One pin holds a model grab's column to the rotator head above it and lets the column turn endlessly. Heights are from the column's top face.

Below the datum, the zinc column has a 1.3 mm hole, 6.5 mm deep, with a 1.5 mm countersink. The pin must be fast in it. Above, the head has a 2.2 mm bore through a floor 1.6 mm thick, then a counterbore 3.3 mm wide and 0.6 mm deep, where the pin should end flush. Leave 0.15 mm of end play, and don't let it depend on how hard the bench hand presses.

An O-ring 2 x 0.8 sits in a gland, 3.5 mm wide and 1 mm deep, cut into the underside of that floor, and must drag on the pin at about 16% squeeze. The ring is already in place when the pin comes in from above. The pull along the axis is 10 N. We need 5,000 a year.

End play that ignores the press force calls for a hard stop. The pin therefore has a flat shoulder, 1.9 mm across, which lands on the column round the 1.5 mm countersink. From there to the underside of the head is 1.75 mm, against a floor of 1.6 mm, and the difference is the 0.15 mm.

The journal is 2.15 mm, with 0.05 mm of play in the bore. It squeezes the O-ring's cord from 0.8 to 0.675 mm, or 16%. A taper from 1.9 mm up to the journal opens the ring instead of cutting it.

Below, a knurled spigot 5.5 mm long and 1.4 mm over its crests grips the 1.3 mm hole. A 10 N pull over about 22 mm² of knurl is 0.5 MPa, though the grip should be tested. The head is 3 mm wide and 0.6 mm thick.

The pin is cold-headed in C10C steel. The first blow extrudes the spigot and squares the shoulder; the second upsets the head.

CAD program (OpenSCAD, mm):

```openscad
// Rotator pin.

$fn = 96;

END_EDGE = 0.2;
PIN_CHAMFER = 0.15;
PIN_LEAD = 0.4;  // taper at the tip of a knurled pin
HEAD_GAP = 0.15;  // end play, with 0.05 for paint; the rotator pin is pressed home to its shoulder
DISC_T = 2.2;
JOURNAL_D = 2.15;
SHOULDER_D = 1.9;  // the pin's flat shoulder
JOURNAL_LEAD = 0.35;  // the taper that opens the O-ring
CAP_D = 3;
CAP_T = 0.6;
SPIGOT_D = 1.4;  // knurled end of the rotator pin
SPIGOT_L = 5.5;
JOURNAL_L = HEAD_GAP + DISC_T - CAP_T;


// Radius and height from the tip to the head; z = 0 is the column's top.
module rotator_pin_profile() {
    spigot = SPIGOT_D / 2;
    journal = JOURNAL_D / 2;
    cap = CAP_D / 2;
    top = JOURNAL_L + CAP_T;

    polygon([
        [0, -SPIGOT_L],
        [spigot - PIN_CHAMFER, -SPIGOT_L],
        [spigot, PIN_LEAD - SPIGOT_L],
        [spigot, 0],
        [SHOULDER_D / 2, 0],
        [journal, JOURNAL_LEAD],
        [journal, JOURNAL_L],
        [cap, JOURNAL_L],
        [cap, top - END_EDGE],
        [cap - END_EDGE, top],
        [0, top]
    ]);
}


// the knurl is drawn as a plain round over its crests
rotate_extrude()
    rotator_pin_profile();
```
